Two motor-driven capacitors in each product need a hub on their shaft, so 600 a year. The shaft is 6 mm with a flat 0.5 mm deep over its last 14 mm, and stands 20 mm out of the capacitor's face; it can be at 5 kV peak, 13.56 MHz. The hub drives through a loose insulating disc, whose near face lies 20.75 mm from the capacitor's face and has a slot 8 mm wide and 3 mm deep right across. The disc must be free to slide, since the shafts may be 1 mm out of line. Screw heads round the shaft leave a 32 mm circle free, up to 7.1 mm from the face. The drive needs 0.2 N·m at 120 rpm; the motor can give 0.55 N·m.

With the shaft live, a metal hub would only bring 5 kV nearer to the motor. PEEK insulates, holds a thread and stays stiff when warm. The hub is turned from 25 mm diameter, which passes between the screw heads, and the tongue is then milled.

- The body is 14 mm long and ends 0.25 mm short of the disc, so the disc is never pinched.
- The tongue is 7.9 mm wide and 3 mm high. It slides in the 8 mm slot with 0.1 mm of play. At the motor's full 0.55 N·m, the pressure at its ends is about 2 MPa.
- The bore is 6 mm, right through.
- An M4 set screw, 7 mm from the end, bears on the shaft's flat. An 8 mm screw has 7.5 mm of thread in the plastic, and its outer end lies 2 mm below the surface, so no live metal stands out.

The model, in FreeCAD:

```python
"""Coupling hub. The capacitor's half.

z = 0 is the end toward the capacitor, 6.5 mm from the capacitor's face; the tongue points away from it.
"""

import math

import FreeCAD as App
import Part
from FreeCAD import Vector

CAP_SHAFT = 6
COUPLING_D = 25
CAP_HUB_L = 14
SET_SCREWS_AT = (11, 7)
TONGUE_W = 7.9
TONGUE_H = 3
X = Vector(1, 0, 0)
Z = Vector(0, 0, 1)

length = CAP_HUB_L
bore = CAP_SHAFT
screw_at = SET_SCREWS_AT[1]

r = COUPLING_D / 2
y = TONGUE_W / 2
x = math.sqrt(r**2 - y**2)
a = Vector(-x, -y, length)
b = Vector(x, -y, length)
c = Vector(x, y, length)
d = Vector(-x, y, length)
profile = Part.Wire([
    Part.LineSegment(a, b).toShape(),
    Part.Arc(b, Vector(r, 0, length), c).toShape(),
    Part.LineSegment(c, d).toShape(),
    Part.Arc(d, Vector(-r, 0, length), a).toShape(),
])
tongue = Part.Face(profile).extrude(Z * TONGUE_H)

hub = Part.makeCylinder(r, length).fuse(tongue)
hub = hub.cut(Part.makeCylinder(bore / 2, length + TONGUE_H + 2, Vector(0, 0, -1)))
hub = hub.cut(Part.makeCylinder(2, COUPLING_D, Vector(0, 0, screw_at), X))

result = hub
Part.show(result)
```
